A moving carriage lifts a stainless sealing strip, 58 mm wide and 0.15 mm thick, over itself, and at each end a sprung pad must lay it flat again, sliding on it at up to 500 mm/s in dusty air without grease. The pad floats up and down in a cage 54.7 mm wide and 12.5 mm long, pushed by two coil springs, 5 mm outside and 4 mm inside, 36 mm apart, at 5 N each; their upper seats are 12.85 mm above the flat strip and their working length is 11 mm. On the carriage side the strip comes down in a curve of 60 mm radius that ends about under the pad's middle; 4,000 pads are needed a year.

The pad rubs dry on steel with only 10 N, which suits acetal, and moulding forms the curved sole and the spring seats in one shot. The mould parts at the upper rim, so no parting line crosses the sole.

At the rim it measures 54 x 11.4 mm, which leaves about 0.35 mm at each end of the cage and about 0.5 mm lengthwise. It slides freely but cannot turn.

The outer half of the sole is flat and presses the strip down. The inner half curves up at 25 mm radius, tighter than the strip's 60 mm, so the edge never digs into the strip as it comes down.

The floor is 1.85 mm thick, which is the seat height less the spring's 11 mm. Walls of 1.5 mm round a hollow top stiffen the floor without a thick section that would sink. Two tapered spigots, 3.6 mm at the root, centre the springs.

CAD program (CadQuery, mm):

```python
"""Hold-down pad."""

import cadquery as cq

DRAFT = 0.75
PRESSER_W, PRESSER_L, PRESSER_H, PRESSER_WALL, PRESSER_FLOOR, PRESSER_R = 54, 11.4, 5, 1.5, 1.85, 25
SPRING_X = 18
SPIGOT_D = 3.6
SPIGOT_H = 1.5
MOULD_R = 0.5
RIM = cq.Plane(origin=(0, 0, PRESSER_H), xDir=(1, 0, 0), normal=(0, 0, -1))  # looking down from the rim


def rounded_rect(width, length, radius):
    return cq.Sketch().rect(width, length).vertices().fillet(radius)


def hold_down_skin():
    skin = (
        cq.Workplane(RIM)
        .placeSketch(rounded_rect(PRESSER_W, PRESSER_L, 2))
        .extrude(PRESSER_H, taper=DRAFT)
    )
    # the sole curves up on the carriage side, toward -Y, where the strip comes down
    k = 0.5**0.5
    sole = (
        cq.Workplane("YZ")
        .moveTo(0, 0)
        .lineTo(PRESSER_L, 0)
        .lineTo(PRESSER_L, PRESSER_R)
        .lineTo(-PRESSER_R, PRESSER_R)
        .threePointArc((-PRESSER_R * k, PRESSER_R * (1 - k)), (0, 0))
        .close()
        .extrude(PRESSER_W, both=True)
    )
    return skin.intersect(sole)


pocket = (
    cq.Workplane(RIM)
    .placeSketch(rounded_rect(PRESSER_W - 2 * PRESSER_WALL, PRESSER_L - 2 * PRESSER_WALL, 0.8))
    .extrude(PRESSER_H - PRESSER_FLOOR, taper=DRAFT)
    .faces("<Z")
    .edges()
    .fillet(MOULD_R)
)

spigots = (
    cq.Workplane("XY", origin=(0, 0, PRESSER_FLOOR))
    .pushPoints([(x, 0) for x in (-SPRING_X, SPRING_X)])
    .eachpoint(cq.Solid.makeCone(SPIGOT_D / 2, SPIGOT_D / 2 - 0.2, SPIGOT_H))
)

result = hold_down_skin().cut(pocket).union(spigots)
```
